- Separates hot compressed air from coolant in an intercooler core of five air and six water layers, brazed as one piece.
- Datum: middle of the core's lower edge; x across, z up. The core is 112 mm wide and 106 mm high.
- Air side: a solid bar from z 0 to 28, fins at 0.65 mm pitch from z 28 to 100, and another bar to z 106.
- Water side: a frame with a 6 mm border and a 6 mm rib at x 0, which rises from the lower border to z 78 and parts the two passages. Fins at 0.75 mm pitch fill z 28 to 78 on both sides of the rib; the rest is open water.
- Coolant crosses all layers by two 12 mm passages at x ±16, z 16.
- Air: up to 155 °C (estimate) and 1.8 bar above outside. Coolant: 65 °C.
- Heat: 10.3 kW (estimate) in all, about 1 kW through each piece.
- The whole core has 80 mm of depth.
- Ten an engine, so 3,000 a year.

The sheet also brings the filler metal. It is 3003 clad with brazing alloy, so one pass in the furnace joins it to fins, bars and frames, with no filler to be laid between them.

- **Thickness:** 0.5 mm. It can be so thin because it is backed everywhere on at least one side. Where the water side is open, at the top and round the ports, air fins or a solid bar lie behind it. Between fins it spans less than 0.6 mm.
- **Heat:** over the 112 × 72 mm of air fins, 1 kW crosses it with a drop of only about 0.4 K.
- **Depth:** ten sheets take 5 mm of the core's 80 mm.
- **Outline:** 112 × 106 mm, flush with bars and frames, so the brazed edges can be seen and checked.
- **Ports:** two 12 mm holes in line with the passages.
- **Process:** cut by laser, which needs no tool for 3,000 a year.

CAD program (OpenSCAD, mm):

```openscad
// Parting sheet, drawn flat: x and y here are x and z in the engine.
// The brief's datum, the middle of the lower edge, lies at (41, 122).

$fn = 96;
eps = 0.01;

COOLER_Z = [122, 228];
COOLER_PORTS = [for (x = [25, 57]) [x, 138]];  // (x, z) in the engine

AIR_FINS_LENGTH = 112;
PARTING_T = 0.5;
WATER_PORT_D = 12;
CORE_X = about((COOLER_PORTS[0].x + COOLER_PORTS[1].x) / 2, AIR_FINS_LENGTH);

function about(middle, size) = [middle - size / 2, middle + size / 2];

module core_plate(zs, t, ports = []) {
    difference() {
        translate([CORE_X[0], zs[0], 0])
            cube([CORE_X[1] - CORE_X[0], zs[1] - zs[0], t]);
        for (port = ports)
            translate([port.x, port.y, -eps])
                cylinder(d = WATER_PORT_D, h = t + 2 * eps);
    }
}

core_plate(COOLER_Z, PARTING_T, COOLER_PORTS);
```
